A mower's swinging knife needs a pivot that stays free when its screw is fully tightened. Datum: the underside of the knife carrier.

- Carrier: 5 mm steel with a 10.5 mm hole.
- Knife: 4 mm thick, 450 HB, with a 26.6 mm hole. It hangs under the carrier, must turn freely and must not drop off.
- Screw: M10 countersunk, 90°, head 22.4 mm across, from below, with a lock nut on top of the carrier.
- The knife pulls outward with 3.2 kN at 3,000 rpm, and swings back when it strikes something.
- The part runs in the tips of the stubble, so nothing should stick out that could catch.
- Sand, sap and water.
- 1,200 a year, plus spares.

The screw should clamp this part and never the knife. So the barrel is 4.6 mm long, 0.6 mm more than the knife's thickness, and seats on the carrier. Its 26 mm diameter keeps the pressure low: 3,200 / (26 x 4) = 31 MPa.

Below, a 36 mm flange, 3 mm thick, reaches 4.7 mm past the edge of the knife's hole and holds the knife up. The screw's head is sunk flush into it. The countersink runs on into the barrel, where 1.65 mm of plain 10.5 mm bore remains at the top.

It is turned from C45 and hardened to 45 HRC, because the knife works on it with sand in between, then zinc-flake coated. The flange runs 3 mm below the knife. I accept that, since a thinner one would leave less steel round the sunk head.

The model, in FreeCAD:

```python
"""Knife bush, the way up that it is fitted. The origin lies on the flange's upper face, 4.6 mm below the carrier's underside."""

import FreeCAD as App
import Part
from FreeCAD import Vector

CLOSE = {8: 8.4, 10: 10.5}  # close clearance holes
LEAD_IN = 0.5
KNIFE_T = 4
KNIFE_BUSH_D, KNIFE_BUSH_FLANGE, KNIFE_BUSH_T, KNIFE_PLAY, KNIFE_SINK = 26, 36, 3, 0.6, 22.4

top = KNIFE_T + KNIFE_PLAY
base = Vector(0, 0, -KNIFE_BUSH_T)

bush = Part.makeCylinder(KNIFE_BUSH_FLANGE / 2, KNIFE_BUSH_T, base)
bush = bush.fuse(Part.makeCylinder(KNIFE_BUSH_D / 2, top)).removeSplitter()
ends = [e for e in bush.Edges
        if abs(e.CenterOfMass.z + KNIFE_BUSH_T) < 1e-4 or abs(e.CenterOfMass.z - top) < 1e-4]
bush = bush.makeChamfer(LEAD_IN, ends)

# ISO 10642 M10
bush = bush.cut(Part.makeCylinder(CLOSE[10] / 2, KNIFE_BUSH_T + top, base))
bush = bush.cut(Part.makeCone(KNIFE_SINK / 2, 0, KNIFE_SINK / 2, base))  # 90 degrees

result = bush
Part.show(result)
```
